Needed: the piece that joins a voice coil's former to the central shaft in an isolator leg, 12 a year. Heights are measured from the upper face of the leaf spring on which it stands.

- Shaft: 6 mm. The piece is clamped with about 1.7 kN between the spring's hub, within Ø10, and a Ø9.5 spacer whose end lies at 4.6 mm.
- The spring's outer part can rise 2.2 mm towards this piece, and must not touch it.
- Former: tubular, bore 26.4 mm, lower end at 3.8 mm, glued on. It must sit concentric, as the coil has 0.5 mm of air.
- A small electrical socket, 5 mm long, 4.2 mm wide and 3.4 mm high, is glued on beside the former, with its middle 16.6 mm from the axis.
- Surrounding bore: Ø41.
- Coil force: 18 N peak along the axis.

The former has to run true to the shaft, so the 6 mm bore and the former's seat are turned on one piece, in 6061 to keep the moving mass low.

A Ø10 boss, 2.6 mm high, stands on the spring. The spring's outer part can rise 2.2 mm, so 0.4 mm of air remains under the disc. The disc is 2 mm thick, which puts its upper face at 4.6 mm for the spacer.

The former slides over a Ø26.3 seat, with 0.1 mm of play for glue, and rests on a rim 1.2 mm thick. It is held over 3.2 mm of height, below the seat's chamfer. That gives about 264 mm² of glue, and 18 N loads it with only 0.07 MPa.

The rim reaches Ø38 because the socket's outer corners lie 18.9 mm from the axis. It still clears the Ø41 bore by 1.5 mm. A Ø24 pocket takes out metal that carries nothing and leaves a ring 1.15 mm thick inside the former.

CAD program (CadQuery, mm):

```python
"""Coil hub."""

import cadquery as cq

EDGE = 0.4  # chamfer on turned edges
ROD_SEAT_D = 6
HUB_D = 10
HUB_BOSS_H, HUB_DISC_T, HUB_RIM_D, HUB_RIM_T, HUB_H, HUB_POCKET_D = 2.6, 2, 38, 1.2, 7.4, 24
FORMER_ID = 26.4
GLUE = 0.1  # play of a bonded seat

seat = FORMER_ID - GLUE
hub = (
    cq.Workplane("XY")
    .circle(HUB_D / 2)
    .extrude(HUB_BOSS_H)
    .faces(">Z")
    .workplane()
    .circle(HUB_RIM_D / 2)
    .extrude(HUB_RIM_T)
    .faces(">Z")
    .workplane()
    .circle(seat / 2)
    .extrude(HUB_H - HUB_BOSS_H - HUB_RIM_T)
    .faces(">Z")
    .edges()
    .chamfer(EDGE)
    .faces(">Z")
    .workplane()
    .cboreHole(ROD_SEAT_D, HUB_POCKET_D, HUB_H - HUB_BOSS_H - HUB_DISC_T)
    .faces("<Z")
    .edges()
    .chamfer(EDGE)
)

result = hub
```
